Four flat nozzle arms spread disinfectant mist from the top of a robot's mast. This piece closes the head and holds the arms; 500 are wanted a year. Heights are from its foot, in mm.

- Foot: stands in a round recess, 103.1 across and 4 deep, on a ledge that begins 99.5 across. It is bonded there.
- Arms: ABS, four at 90°, 41 × 14 outside with R6 corners at their inner ends, tapering by 0.5° a side toward their tips, bonded in. Their axes rise at 26° and would cross the mast's axis 4 below the foot. Their inner ends lie 28 from that axis, and mist must enter them freely.
- Each arm weighs about 20 g and reaches 156 from the axis, at the lower lip of its mouth. Hands turn the head by the arms.
- Air inside at under 300 Pa, always damp.
- No water may stand on top.

The cap is a hollow lid with four slanting sockets. I mould it in ABS, the arms' own material, so that they can be solvent bonded.

- The foot is 103 mm across, 0.05 mm a side inside the recess. The wall is 2.5 mm and stands on the ledge.
- A rim 10 mm high carries a shallow cone up to 24 mm, which sheds water. It also meets the arms at a steep angle: they rise at 26° where the cone falls at about 21°.
- Each socket is the outline of the arm's inner end plus 0.05 mm all round, cut straight along the arm's axis. Its upper edge leaves the cone about 30 mm from the axis and its lower edge about 48 mm. Seen from above the two lips do not overlap, so core and cavity form the hole between them without a slide.
- As the arm tapers, the gap round it is about 0.1 mm at the upper lip and 0.2 mm at the lower. Thin solvent does not bridge that, so the arms are bonded with a thick cement of ABS dissolved in its solvent.
- The inside is left empty, so mist reaches all four arms alike.

The bond is only as long as the wall is thick, so its strength under a pulling hand is to be tested.

CAD program (CadQuery, mm):

```python
"""Hub cap. Z = 0 is the top of the mast, 16 mm below the cap's foot."""

import math
import cadquery as cq

MOULD_WALL = 2.5
MAST_TOP = 1195
CAP_D, CAP_SEAT, CAP_RIM, CAP_H = 103, 16, 10, 24
ARM_W = 41
ARM_T = 14
ARM_RISE = 26
ARM_REACH = 148
ARM_TOP = 1279
ARM_L = 134


def tan(degrees):
    return math.tan(math.radians(degrees))


def oblong(w, d, r):
    return cq.Sketch().rect(w, d).vertices().fillet(r)


def turned(*points):
    """A solid of revolution about Z from the corners (radius, z) of its section."""
    return cq.Workplane("XZ").polyline(points).close().revolve(360, (0, 0), (0, 1))


def arm_plane():
    """At an arm's inner end: Z runs out along the arm, X across it."""
    way = cq.Vector(1, 0, tan(ARM_RISE)).normalized()
    root = cq.Vector(ARM_REACH, 0, ARM_TOP - MAST_TOP) - way * ARM_L
    return cq.Plane(origin=root, xDir=(0, 1, 0), normal=way)


def arm_outline(inset=0):
    return oblong(ARM_W - 2 * inset, ARM_T - 2 * inset, ARM_T / 2 - 1 - inset)


def cap_body(wall=0):
    r = CAP_D / 2 - wall
    return turned(
        (0, CAP_SEAT),
        (r, CAP_SEAT),
        (r - 0.2, CAP_SEAT + CAP_RIM - 0.6 * wall),
        (18 - 0.3 * wall, CAP_SEAT + CAP_H - 1 - wall),
        (0, CAP_SEAT + CAP_H - wall),
    )


def arm_hole(turn):
    hole = cq.Workplane(arm_plane()).placeSketch(arm_outline(-0.05)).extrude(ARM_L)
    return hole.rotate((0, 0, 0), (0, 0, 1), turn)


cap = cap_body().cut(cap_body(MOULD_WALL))
for turn in range(0, 360, 90):
    cap = cap.cut(arm_hole(turn))

result = cap
```
